Behind this wall of a busbar tee's box, two storeys of bars push outward with up to 1.6 MPa in a short circuit; 400 walls a year, 105 m of the 295 m of equal section that all five walls of the boxes take. From the crossing and the base's top face (R toward the elbow, L away), the stack's face is 12 mm out and the lid 190 up; M6 ties cross at L33 (80 and 100 up), L118 (75, 127, 167), R50 (115) and R118 (115, 167), and an earth lug, up to 1.5 mm out of place, has M6 threads 144.25 up at R40, R65 and R90. Base and lid have tongues 2.5 mm square 17 out, and 5 mm holes 30 out: L88, L7 and R102 below, L100 and R85 above. The next walls' webs start 132.5 each way, and seam brackets have folds from 131.5 and legs from 135.5.

Held only by base and lid, an 8 mm web 190 mm high would see up to 1.6 × 190²/8 ÷ (8²/6) = 677 MPa where the links' legs stand on the tap bars, so that copper pushes on nearly its whole height. That is more than the 240 that 6061-T6 bears. So the ties pass through eight 6.6 mm holes. The tallest strip left behind the links is then 90 mm, with 1.6 × 90²/8 ÷ (8²/6) = 152 MPa. At the edge of a tie's hole I estimate 185, still to be tested; 6063-T6, at 170, would yield there.

The section is constant, so it is extruded: a channel with its back to the bars, 4 mm flanges outward for the rivets, and grooves 4 mm wide and 3 deep for the tongues.

It is sawn square to 262 mm. That leaves a 1.5 mm butt at each neighbour for sealant, and 4.5 mm between flange and the bracket's leg, but only 0.5 at its fold. The three earth holes are 9 mm, which gives M6 bolts 1.5 mm of float each way to find the lug. Paint is kept off the laps.

CAD program (CadQuery, mm):

```python
"""Box front wall, upside down: x runs from its left end, y outward from the stack's face, and z = 0 at half height, with the lid at -95.
BOX_MID and the heights in _Z count from the floor, 25 under the base's top face."""

import cadquery as cq

BOX = 140  # crossing to the inside of each riser, an upright at the lid's end
POLES = ("PE", "L1", "L2", "L3", "N")
LIVE = POLES[1:]
BAR_T, PE_T = 4, 2
MAIN_BAR_H, TAP_BAR_H = 100, 60
EPOXY, TAPE_T, TAPE_LAYERS = 0.25, 0.125, 2  # a seamless coat on each welded conductor, and layers of half-lapped tape over it
FILM = EPOXY + TAPE_LAYERS * 2 * TAPE_T
STACK_PITCH = BAR_T + 2 * FILM
STACK = PE_T + len(LIVE) * STACK_PITCH
EDGE = 5  # from the live copper to the covers
STRIP_T = EDGE - FILM
LINK_GAP = 20  # links above the main bars
EARTH_X, EARTH_H, EARTH_PITCH = 65, 40, 25  # the earth lug's bolts, from the crossing and above the PE main bar
FLOAT_HOLE = 9  # for M6 between the welded lug and the wall: 1.5 of float each way
INNER_TIE, OUTER_TIE, TOP_TIE = 33, 118, 52
RUN_INNER_TIES = [(50, 0)]
TAP_INNER_TIES = [(INNER_TIE, z) for z in (-35, -15)]
MAIN_OUTER_TIES, TAP_OUTER_TIES = [(OUTER_TIE, z) for z in (0, TOP_TIE)], [(OUTER_TIE, z) for z in (-40, 12, TOP_TIE)]
WALL = 3
LIP_OUT = 22
COVER_H = WALL + LIP_OUT
TONGUE_W, TONGUE_H, TONGUE_R = 2.5, 2.5, 0.5  # two tongues lock into the side walls, and take their thrust in a short circuit
TONGUE_OUT = 5  # from the stack
BAR_Z = COVER_H + EDGE
PE_Z = COVER_H + STRIP_T  # the bare PE rests on the strips, as the insulation of the others does
LINK_Z = BAR_Z + MAIN_BAR_H + LINK_GAP
TIE_Z = LINK_Z - LINK_GAP / 2
MAIN_SIDE_H = MAIN_BAR_H + 2 * EDGE
BOX_SIDE_H = MAIN_SIDE_H + LINK_GAP + TAP_BAR_H
BOX_MID = COVER_H + BOX_SIDE_H / 2
FLANGE, FLANGE_T = 30, 4
WEB_T, WEB_R = 8, 3  # the webs hold the stack together in a short circuit, and bow too little to pry at flanges and rivets
BEDDING_T = 0.75  # beside each tongue, for the scatter of the stack and the welded covers; epoxy paste fills it
GROOVE_W, GROOVE_DEPTH = TONGUE_W + 2 * BEDDING_T, TONGUE_H + TONGUE_R
RISER_GAP = 1.5  # the lid and its risers drop over the cleats, which are the seam brackets, with this much room at each riser, and are then shimmed
BOX_END = BOX - RISER_GAP
CLEAT_T = 3
END_SLOT = 4.5  # between a box wall's flange and the cleat's leg
BOX_WEB = BOX_END - CLEAT_T - END_SLOT  # where the box walls end
LEFT_TIES = [(-x, TIE_Z + z) for x, z in TAP_INNER_TIES + TAP_OUTER_TIES]
RIGHT_TIES = [(x, TIE_Z + z) for x, z in RUN_INNER_TIES + MAIN_OUTER_TIES]
EARTHS = [(EARTH_X + k * EARTH_PITCH, PE_Z + MAIN_BAR_H + EARTH_H) for k in (-1, 0, 1)]
RIVET_HOLE = 5
RIVET_LINE = 30
LID_FRONT_RIVETS = [(x, -RIVET_LINE) for x in (-100, 85)]  # on the line of the others, clear of the flange's edge
FOOT_RIVETS = [(x, -RIVET_LINE) for x in (-88, -7, 102)]
M6_CLEAR = 6.6


def on_flange(points):
    """Points of the plan, as (x, y) of the wall, which lies upside down."""
    return [(x + BOX_WEB, -y - STACK / 2) for x, y in points]


def on_web(points):
    """Points of the front view, as (x, z) of the wall."""
    return [(x + BOX_WEB, BOX_MID - z) for x, z in points]


def channel(height, length):
    pocket = (
        cq.Workplane("YZ", origin=(0, WEB_T, 0))
        .rect(FLANGE, height - 2 * FLANGE_T, centered=(False, True))
        .extrude(length)
        .edges("|X")
        .fillet(WEB_R)
    )
    grooves = (
        cq.Workplane("YZ")
        .pushPoints([(TONGUE_OUT, -height / 2), (TONGUE_OUT, height / 2)])
        .rect(GROOVE_W, 2 * GROOVE_DEPTH)
        .extrude(length)
        .edges("|X")
        .fillet(TONGUE_R)
    )
    return (
        cq.Workplane("YZ")
        .rect(FLANGE, height, centered=(False, True))
        .extrude(length)
        .cut(pocket)
        .cut(grooves)
    )


length = 2 * BOX_WEB

lid_holes = (
    cq.Workplane("XY", origin=(0, 0, -BOX_SIDE_H / 2))
    .pushPoints(on_flange(LID_FRONT_RIVETS))
    .circle(RIVET_HOLE / 2)
    .extrude(FLANGE_T)
)
foot_holes = (
    cq.Workplane("XY", origin=(0, 0, BOX_SIDE_H / 2))
    .pushPoints(on_flange(FOOT_RIVETS))
    .circle(RIVET_HOLE / 2)
    .extrude(-FLANGE_T)
)
tie_holes = (
    cq.Workplane("XZ")
    .pushPoints(on_web(LEFT_TIES + RIGHT_TIES))
    .circle(M6_CLEAR / 2)
    .extrude(-WEB_T)
)
earth_holes = (
    cq.Workplane("XZ")
    .pushPoints(on_web(EARTHS))
    .circle(FLOAT_HOLE / 2)
    .extrude(-WEB_T)
)

result = (
    channel(BOX_SIDE_H, length)
    .cut(lid_holes)
    .cut(foot_holes)
    .cut(tie_holes)
    .cut(earth_holes)
)
```
